- Spindle of a vacuum pump's rotor: 90,000 rpm, 80 W motor, 100 °C bake. Heights z from the pump's base.
- Rotor: aluminium, bore 10.000 to 10.004, from z 89.5 to 114.5, fitted from above. Speed and heat open this fit by about 0.033 (estimate).
- Motor magnet: bore 8, z 43 to 59, fitted from below. The motor's fixed bore is 15, up to z 62.
- Ball bearing: bore 5, z 28 to 32, drawn off downward at service. An M4 nut clamps it from below and must run true.
- Fixed web: 7 mm hole, top at z 36.8. Stops the rotor after a 0.3 mm drop.
- Backup bearing: bore 5, z 117.5 to 122.5. In a knock it must catch the spinning shaft after 0.15 mm sideways or 0.4 mm up.
- For the nut, a tool holds the shaft through a 6 mm bore above.
- 4,000 a year.

In a knock the top journal lands in its backup bearing at π × 0.0047 × 1,500 = 22 m/s. That asks for a hard surface, so the shaft is turned from 420 stainless, hardened through and ground.

A 13 mm collar sets the rotor's height and passes the motor bore with 1 mm all round. Diameters step down from it both ways, so each part slides on from its own end.

- **Rotor seat:** 10.041 to 10.045 mm. The shrink is at least 0.037, more than the 0.033 that speed and heat take.
- **Bearing seat:** 4.996 mm, a slip fit, so the bearing draws off. It runs 2 mm past the bearing to centre the nut.
- **Journal:** 4.7 mm in a 5 mm bore gives the 0.15 mm gap.
- **Stops:** shoulders at z 37.1 and 117.1 give 0.3 mm down and 0.4 up. 

A 2.5 mm socket in the top end takes the holding tool.

The model, in FreeCAD:

```python
"""Shaft."""

from math import cos, pi, radians, sin, tan
import FreeCAD as App
import Part
from FreeCAD import Vector

BODY_H = 92
EDGE = 0.3
BELL_Z = -2.5
BACKUP = (5, 11, 5)
BACKUP_Z = 25.5
BACKUP_GAP = 0.15
RECESS_Z = 22.5
CATCH, LIFT = 0.3, 0.1  # shoulders of the shaft stop the rotor short of the blades' gap; the upper one also leaves room for the preload to lift it
BEARING = (5, 13, 4)
BEARING_Z = 28
SUPPORT_H = 6
SUPPORT_Z = BEARING_Z + BEARING[2] - SUPPORT_H
FEED_THREAD = 4
FEED_PILOT = 2
MOTOR_H = 22
MOTOR_Z = 40
CORE_H = 16
CORE_BORE = 8
CORE_Z = MOTOR_Z + (MOTOR_H - CORE_H) / 2
SHAFT_Z, SHAFT_D, SHAFT_NECK, SHAFT_SEAT, SOCKET_AF, SOCKET_H = 19.5, 13, 6.6, 10, 2.5, 3
SHRINK = 0.045
WELL_Z = 36.8


def turned(*profiles):
    """A solid of revolution about Z through (radius, z) points."""
    points = [Vector(r, 0, z) for profile in profiles for r, z in profile]
    face = Part.Face(Part.makePolygon(points + points[:1]))
    return face.revolve(Vector(0, 0, 0), Vector(0, 0, 1), 360)


def drilled(d, depth):
    """A blind hole down from z = 0, with the drill's point."""
    return turned([(0, 0), (d / 2, 0), (d / 2, -depth), (0, -depth - d / 2 * tan(radians(31)))])


SUPPORT_TOP = SUPPORT_Z + SUPPORT_H
SHAFT_TOP, COLLAR_Z, SEAT_TOP = BODY_H + BACKUP_Z + BACKUP[2], BODY_H + BELL_Z, BODY_H + RECESS_Z - 0.5
UP_CATCH, DOWN_CATCH, PILOT_Z = BODY_H + BACKUP_Z - CATCH - LIFT, WELL_Z + CATCH, BEARING_Z - FEED_PILOT
JOURNAL_R, SEAT_R, CORE_R = BACKUP[0] / 2 - BACKUP_GAP, (SHAFT_SEAT + SHRINK) / 2, CORE_BORE / 2 - 0.02
RACE_R = BEARING[0] / 2 - 0.002  # a slip fit: the feed nut clamps the inner ring, and is centred by the same seat
SHAFT_UPPER = [(JOURNAL_R - EDGE, SHAFT_TOP), (JOURNAL_R, SHAFT_TOP - EDGE), (JOURNAL_R, UP_CATCH), (SHAFT_NECK / 2, UP_CATCH), (SHAFT_NECK / 2, SEAT_TOP),
               (SEAT_R - EDGE, SEAT_TOP), (SEAT_R, SEAT_TOP - 1), (SEAT_R, COLLAR_Z), (SHAFT_D / 2, COLLAR_Z)]
SHAFT_LOWER = [(SHAFT_D / 2, CORE_Z + CORE_H), (CORE_R, CORE_Z + CORE_H), (CORE_R, DOWN_CATCH), (SHAFT_NECK / 2, DOWN_CATCH), (SHAFT_NECK / 2, SUPPORT_TOP),
               (RACE_R, SUPPORT_TOP), (RACE_R, PILOT_Z), (FEED_THREAD / 2, PILOT_Z), (FEED_THREAD / 2, SHAFT_Z + 0.5), (FEED_THREAD / 2 - 0.5, SHAFT_Z)]

shaft = turned([(0, SHAFT_TOP)], SHAFT_UPPER, SHAFT_LOWER, [(0, SHAFT_Z)])
shaft = shaft.cut(drilled(SOCKET_AF, SOCKET_H + 1).translated(Vector(0, 0, SHAFT_TOP)))

corner_r = SOCKET_AF / 2 / cos(pi / 6)
corners = [Vector(corner_r * cos(i * pi / 3), corner_r * sin(i * pi / 3), SHAFT_TOP - SOCKET_H) for i in range(6)]
socket = Part.Face(Part.makePolygon(corners + corners[:1])).extrude(Vector(0, 0, SOCKET_H))

result = shaft.cut(socket).removeSplitter()
Part.show(result)
```
